On the back of a robot's forearm a cable conduit ends and a plug connector begins. One part should hold both to the arm.

The arm offers a flat pad, 74 mm long and 46 mm wide, with two M4 threads 52 mm apart on a line 14 mm below its middle. Take the first thread as zero.

- The conduit comes down across the arm to a fitting with an M20 thread, a 33 mm collar and a lock nut 4 mm thick. Its axis is 16 mm along from zero and 24 mm out from the pad. The collar's seat is 40 mm above the threads' line. The fitting stands 30 mm above that seat, and its thread reaches 12 mm below it.
- The connector has a flat 2 mm holder that shares the two screws and lies on top of this part. Its body reaches 26.5 mm above the line.

If the conduit snags it pulls with about 50 N. Humid air. 50 wanted each year.

The pad and the conduit's seat are at right angles, so the part is an angle bent from 2 mm galvanised sheet. No paint is needed.

The upright leg lies on the pad, 70 mm long and 49 mm high. Two 4.5 mm holes take the screws that also hold the connector.

The shelf stands out 43 mm, which is enough for the 33 mm collar centred 24 mm from the pad. It has a 20.3 mm hole for the M20 thread. Its underside is 38 mm above the screws, so the lock nut ends at 34 mm and clears the connector by 7.5 mm. The fitting's thread runs on to 28 mm and clears it by only 1.5 mm.

A pull of 50 N at 24 mm makes 1.2 N m at the bend. On 70 x 2 mm that is 26 MPa. A pull straight out from the pad is worse: at the fitting's mouth, 70 mm above the screws, it makes 3.5 N m on their line. Less the two holes, 61 x 2 mm bear that at 86 MPa, and such sheet yields at 140 MPa or more. Past the collar, at one end, the shelf is cut back to 14 mm. Tumbling removes burrs that could nick a cable.

The part in CadQuery (millimetres):

```python
"""Dress plate. x runs along the pad, -y out from it and z up; the first thread is at (162, -47, -14), on the pad's face."""

import cadquery as cq

CLEARANCE = {2: 2.4, 2.5: 2.9, 3: 3.4, 4: 4.5, 5: 5.5, 6: 6.6, 8: 9, 10: 11}  # ISO 273 medium


def bend_radius(thickness):
    return thickness if thickness < 3 else 1.5 * thickness


DRESS_SEAT = -43
DRESS_BOLTS = [(162, -14), (214, -14)]  # M4, (x, z)
PAD_HEIGHT = 4
GLAND_THREAD = 20
DRESS_Y = DRESS_SEAT - PAD_HEIGHT
DRESS_GLAND = cq.Vector(178, DRESS_Y - 24, 26)

thickness = 2
inner = bend_radius(thickness)
outer = inner + thickness
top = DRESS_GLAND.z

# Bent sheet
plate = (
    cq.Workplane("YZ", origin=(152, 0, 0))
    .moveTo(DRESS_Y, -23)
    .lineTo(DRESS_Y, top - outer)
    .tangentArcPoint((DRESS_Y - outer, top), relative=False)
    .lineTo(DRESS_Y - 43, top)
    .lineTo(DRESS_Y - 43, top - thickness)
    .lineTo(DRESS_Y - outer, top - thickness)
    .tangentArcPoint((DRESS_Y - thickness, top - outer), relative=False)
    .lineTo(DRESS_Y - thickness, -23)
    .close()
    .extrude(222 - 152)
)

# Cut-out beside the gland
plate = plate.cut(
    cq.Workplane("XY", origin=(200, DRESS_Y - 50, -40)).box(22, 36, 80, centered=False)
)

# Gland hole
plate = plate.cut(
    cq.Workplane("XY", origin=(DRESS_GLAND.x, DRESS_GLAND.y, top - 5))
    .circle((GLAND_THREAD + 0.3) / 2)
    .extrude(10)
)

# Clearance holes for the bolts
plate = plate.cut(
    cq.Workplane("XZ", origin=(0, DRESS_Y, 0))
    .pushPoints(DRESS_BOLTS)
    .circle(CLEARANCE[4] / 2)
    .extrude(4)
)

result = plate
```
